- Holds the small pilot valve that reverses a diaphragm pump, inside a cavity filled with supply air at 7 bar.
- Datum: centre of the cavity's floor; x along the valve, y up from the floor, z across.
- Floor: recess 55.6 x 43.6 mm, 0.5 mm deep; signal holes at z = ±15.5 and exhaust at the centre, all at x = 0. A gasket between is held at 2.4 mm.
- Walls: as cast, 56.2 x 44.2 mm apart at y = 2.4, opening at 1.2° a side towards the lid.
- Lid: flat, at y = 50.75, and bare metal within 21 mm of the centre, where it has an 18 mm port. It is the only thing that can hold the part down.
- Valve sleeve: 13.9 mm, axis at y = 15.8, kept by a collar at x = -17.5 and a clip at x = 17.7. O-rings at ±3, ±9 and ±15. Supply ports ±12, signals ±6, exhaust 0.
- Trip pins on the same axis have 6.4 mm heads. Pushed home, these still reach in to x = ±26.7 while this part is lowered past them.
- 5,000 a year.

Since only the lid can hold it, the body carries two posts at x = ±14 that rise to y = 50.75. Closing the lid clamps the gasket, with no screws inside the cavity.

It is an A380 die casting, faced on foot and posts, drilled and then bored to 14 mm over a length of 35 mm, between the sleeve's collar and clip.

The supply ports need no piping: cross holes at ±12 open straight into the cavity. The middle three ports are drilled up from the foot. Two cast channels, 2.5 mm deep, lead the signals from x = ±6 to the floor's holes at z = ±15.5.

O-rings slide past these ports on assembly, so the bore has a ramped relief at each one and a lead-in at both ends.

The foot, 55 x 43 mm, stands 1.9 mm clear above the shallow recess. The cavity's walls locate it, with 0.6 mm to spare on each side. A 9 mm wide notch in each end lets it pass the pin heads.

The model, in FreeCAD:

```python
"""Pilot body. The origin lies on the valve's axis, 15.8 mm above the centre of the cavity's floor.

INLET_PAD_Y, CAVITY_Y and PILOT_Y count from the middle of the pump.
"""

import math
import FreeCAD as App
import Part
from FreeCAD import Vector

STOCK = 0.5  # on machined faces of the die castings
RAMP, RAMP_L = 0.4, 1.1  # 20 degree lead-in, wherever an O-ring enters a bore or passes a port
INLET_PAD_Y = 68
CAVITY_Y = 18.5
GASKET_GAP = 1.25
SIGNALS = [(0, s * 15.5) for s in (1, -1)]
PILOT_Y = 34.3
PILOT_PITCH = 6
PILOT_D = 14
PILOT_END = 17.5
PILOT_W = 55
PILOT_H = 43
PILOT_R = 6
PILOT_FOOT = 4.7
PILOT_HOLE = 2.5
PILOT_GASKET_GAP = 2.4
PILOT_CHANNEL = 2.5
PILOT_BASE, PILOT_TOP = CAVITY_Y + PILOT_GASKET_GAP - PILOT_Y, INLET_PAD_Y + GASKET_GAP - PILOT_Y
PILOT_PORTS = [k * PILOT_PITCH for k in range(-2, 3)]
PILOT_RELIEFS = [(x, PILOT_HOLE + 0.1) for x in PILOT_PORTS]


def tapered(corners, y, height, taper):
    """A solid that rises from y and narrows by taper.

    Its corners are arcs (x, z, radius, start, end), joined by straight lines. The angles are those
    of the outward normal, and the radius of a hollow corner is negative.
    """
    sections = []
    for h in (0, height):
        inset = h * math.tan(math.radians(taper))
        arcs = [
            [
                Vector(x + (r - inset) * math.cos(math.radians(a)), y + h, z + (r - inset) * math.sin(math.radians(a)))
                for a in (start, (start + end) / 2, end)
            ]
            for x, z, r, start, end in corners
        ]
        edges = []
        for arc, following in zip(arcs, arcs[1:] + arcs[:1]):
            edges += [Part.Arc(*arc).toShape(), Part.makeLine(arc[2], following[0])]
        sections.append(Part.Wire(edges))
    return Part.makeLoft(sections, True, True)


def ring_bore(d, end, reliefs=()):
    """The wall (radius, place) of a bore for O-rings: a lead-in at each end, and a ramped relief that keeps them off each port's edge."""
    r, wide, mouth = d / 2, d / 2 + RAMP, 1.25
    middle = [corner for z, w in reliefs for corner in ((r, z - w / 2 - RAMP_L), (wide, z - w / 2), (wide, z + w / 2), (r, z + w / 2 + RAMP_L))]
    return [(r + mouth * RAMP, -end), (r, mouth * RAMP_L - end), *middle, (r, end - mouth * RAMP_L), (r + mouth * RAMP, end)]


def d_shape(place, radius, back, lean=0):
    """A half round about the x axis, with straight sides that run back against y and spread by lean."""
    a = math.radians(lean)
    u, v, wide = radius * math.cos(a), radius * math.sin(a), radius / math.cos(a) + back * math.tan(a)
    left, right = Vector(place, v, -u), Vector(place, v, u)
    arc = Part.Arc(left, Vector(place, radius, 0), right).toShape()
    sides = Part.makePolygon([right, Vector(place, -back, wide), Vector(place, -back, -wide), left])
    return Part.Face(Part.Wire([arc, *sides.Edges]))


def pilot_casting():
    base, top = PILOT_BASE - STOCK, PILOT_TOP + STOCK
    w, h, r = PILOT_W / 2, PILOT_H / 2, 1.3
    notch, side = PILOT_END + 0.5, 4.5  # notched to pass a pin that is pushed right in
    half = [
        (notch + r, side - r, -r, 0, -90),
        (w - r, side + r, r, -90, 0),
        (w - PILOT_R, h - PILOT_R, PILOT_R, 0, 90),
        (PILOT_R - w, h - PILOT_R, PILOT_R, 90, 180),
        (r - w, side + r, r, 180, 270),
        (-notch - r, side - r, -r, 270, 180),
    ]
    foot = half + [(-x, -z, radius, start + 180, end + 180) for x, z, radius, start, end in half]

    body = tapered(foot, base, PILOT_FOOT, 2)
    body = body.fuse(d_shape(-PILOT_END, 9.8, -base - 1, 2).extrude(Vector(2 * PILOT_END, 0, 0)))
    width, depth = PILOT_HOLE + 0.2, PILOT_CHANNEL + STOCK
    for s, (x, z) in zip((1, -1), SIGNALS):
        # posts on which the lid bears
        middle = s * (PILOT_END - 3.5)
        post = [
            (middle + 1, 6, 2, 0, 90),
            (middle - 1, 6, 2, 90, 180),
            (middle - 1, -6, 2, 180, 270),
            (middle + 1, -6, 2, 270, 360),
        ]
        body = body.fuse(tapered(post, 0, top, 1.2))
        port = s * PILOT_PITCH
        low, high = sorted((0, z))
        along = tapered([(port, high, width / 2, 0, 180), (port, low, width / 2, 180, 360)], base, depth, 1.5)
        low, high = sorted((port, x))
        across = tapered([(high, z, width / 2, -90, 90), (low, z, width / 2, 90, 270)], base, depth, 1.5)
        body = body.cut(along).cut(across)
    return body


body = pilot_casting().common(Part.makeBox(100, PILOT_TOP - PILOT_BASE, 100, Vector(-50, PILOT_BASE, -50)))
for x in PILOT_PORTS[1:4]:
    body = body.cut(Part.makeCylinder(PILOT_HOLE / 2, -PILOT_BASE - 4, Vector(x, PILOT_BASE, 0), Vector(0, 1, 0)))
for x in (PILOT_PORTS[0], PILOT_PORTS[4]):
    body = body.cut(Part.makeCylinder(PILOT_HOLE / 2, 24, Vector(x, 0, -12)))
wall = [Vector(x, r, 0) for r, x in ring_bore(PILOT_D, PILOT_END, PILOT_RELIEFS)]
start = Vector(-PILOT_END, 0, 0)
profile = Part.Face(Part.makePolygon([start, *wall, Vector(PILOT_END, 0, 0), start]))
body = body.cut(profile.revolve(Vector(0, 0, 0), Vector(1, 0, 0), 360))

result = body.removeSplitter()
Part.show(result)
```
